Pupils build robots from flat panels that edge clips join, and this is the square panel two modules wide, used for fenders, slopes and mudguards. Clips may sit on any of its four edges: each has a pair of 2 mm pins 8 mm apart, centred on the edge or 8 mm to one side of its middle, and a slot for 1.6 mm material, with room for 3.3 mm outside the pins. Pin rows on opposite edges lie 24 mm apart. The worst load comes when the robot is lifted by a mudguard: 7.5 N acts 53 mm from a pin row. It is clipped and unclipped many times by hand. Yearly need: 30,000.

The panel needs accurate holes, a fixed thickness and tough edges, but no form out of its plane. FR4 of 1.6 mm, drilled and routed, gives all that, and a new outline costs no tool.

With 3 mm outside each pin row the square measures 30 mm, which leaves 0.3 mm to the clip's stop. The 2.2 mm holes clear the pins by 0.2. They lie at 0, ±4 and ±12 mm both ways, 25 in all, so the panel is the same whichever edge comes first.

Lifting by a mudguard makes 7.5 × 53 = 400 N mm. A row of five holes leaves 30 - 11 = 19 mm of width, so the stress is 400 / (19 × 1.6² / 6) = 49 MPa. That is far below what FR4 bears. The corners are rounded to 1.5 mm for hands.

The part in build123d (millimetres):

```python
"""Plate 2x2."""

from build123d import *

MODULE = 16
GRID = MODULE / 2
PLATE_T = 1.6
PLATE_HOLE = 2.2
PLATE_EDGE = 3  # from the outer holes to the edge
PLATE_CORNER = 1.5


def span(modules):
    """From a plate's middle to its outer holes."""
    return (modules * MODULE - GRID) / 2


def size(modules):
    return 2 * (span(modules) + PLATE_EDGE)


def row(count, pitch):
    return [(k - (count - 1) / 2) * pitch for k in range(count)]


across = 2
along = 2

with BuildPart() as plate:
    with BuildSketch():
        RectangleRounded(size(across), size(along), PLATE_CORNER)
        with Locations(*[(x, y) for x in [0, *row(2 * across, GRID)] for y in [0, *row(2 * along, GRID)]]):
            Circle(PLATE_HOLE / 2, mode=Mode.SUBTRACT)
    extrude(amount=PLATE_T)

result = plate.part
```
